When a delivery robot is pushed at its lower front or rear lip, something has to pass that force to the main plate. For the front right corner, with heights from the ground and x, y from the robot's centre, the lip's sheet bracket lies against this part at y −271: it is 66 wide about x 58, reaches from 153 to 191 and has two M6 screws at x 33 and 83, height 163. The plate's underside is at 216, with holes for two M5 screws at x 40 and 76, y −266. Beside it, a plug on the steered wheel sweeps a 90 mm radius about (167, −207) between heights 186 and 205. Allow for 500 N rearwards at height 185, all on one corner. Four per robot, 400 a year, open to road spray.

The 500 N acts 31 mm below the main plate and tries to tip the part about the rear edge of its top face. With 10 mm of thickness the screws sit 5 mm from that edge, so each of the two M5 carries 500 × 31 / 5 / 2 = 1.6 kN, which a thread 13 mm deep in 6061 holds.

A flat piece of 10 mm plate is enough. It is cut by laser, tapped and anodised: two M6 threads right through the face for the bracket, two M5 threads in the top edge. 

The lower part is as wide as the bracket, 66 mm, and reaches down as far. From height 173 the sides taper to 52 mm at the plate. That leaves about 5 mm beside the sweeping plug, where a straight side would leave 3.

CAD program (build123d, mm):

```python
"""Bumper post. x is measured from its own middle and y is the height from the ground, so AFT points up here.
The bracket's face is z = 0, and the thickness runs from it to -z, the robot's inside."""

from functools import cache
from build123d import *

BUMPER_Z = 153
BUMPER_W = 66
BUMPER_T = 10
BUMPER_SCREW_Z = 163
BUMPER_SCREW_PITCH = 50
PLATE_Z = 216
BUMPER_THREAD = 13
UP = (0, 0, 1)
AFT = (0, 1, 0)
BELOW = (Align.CENTER, Align.CENTER, Align.MAX)
PITCH = {3: 0.5, 4: 0.7, 5: 0.8, 6: 1, 8: 1.25}


def at(x, y, z, way=UP):
    """A place whose z axis points out of the work: a screw's head, a hole's mouth."""
    return Plane((x, y, z), z_dir=way).location


BUMPER_SCREWS = [(s * BUMPER_SCREW_PITCH / 2, BUMPER_SCREW_Z) for s in (-1, 1)]
BUMPER_TOP_SCREWS = [at(x, PLATE_Z, -BUMPER_T / 2, AFT) for x in (-18, 18)]


def drill(places, d, depth):
    with Locations(*places):
        Cylinder(d / 2, depth, align=BELOW, mode=Mode.SUBTRACT)


def tap(places, d, depth):
    """A blind tapped hole, with its tap drill three pitches deeper."""
    drill(places, d, depth)
    drill(places, d - PITCH[d], depth + 3 * PITCH[d])


def circles(points, d, mode=Mode.SUBTRACT):
    with Locations(*points):
        Circle(d / 2, mode=mode)


def outline(corners):
    """A face through corners (x, y); a third number is that corner's radius."""
    with BuildSketch() as sketch:
        Polygon(*[c[:2] for c in corners], align=None)
        for x, y, r in (c for c in corners if len(c) > 2):
            fillet(sketch.vertices().sort_by_distance((x, y, 0))[0], r)
    face = sketch.face()
    return face if face.normal_at().Z > 0 else -face


def mirrored(half):
    """Corners of an outline from those of its right half."""
    return half + [(-c[0], *c[1:]) for c in reversed(half)]


@cache
def make_bumper_post():
    with BuildPart() as part:
        with BuildSketch():
            add(outline(mirrored([(BUMPER_W / 2, BUMPER_Z, 6), (BUMPER_W / 2, BUMPER_SCREW_Z + 10, 6), (BUMPER_W / 2 - 7, PLATE_Z)])))
            circles(BUMPER_SCREWS, 6)
        extrude(amount=-BUMPER_T)
        tap(BUMPER_TOP_SCREWS, 5, BUMPER_THREAD)
    return part.part


result = make_bumper_post()
```
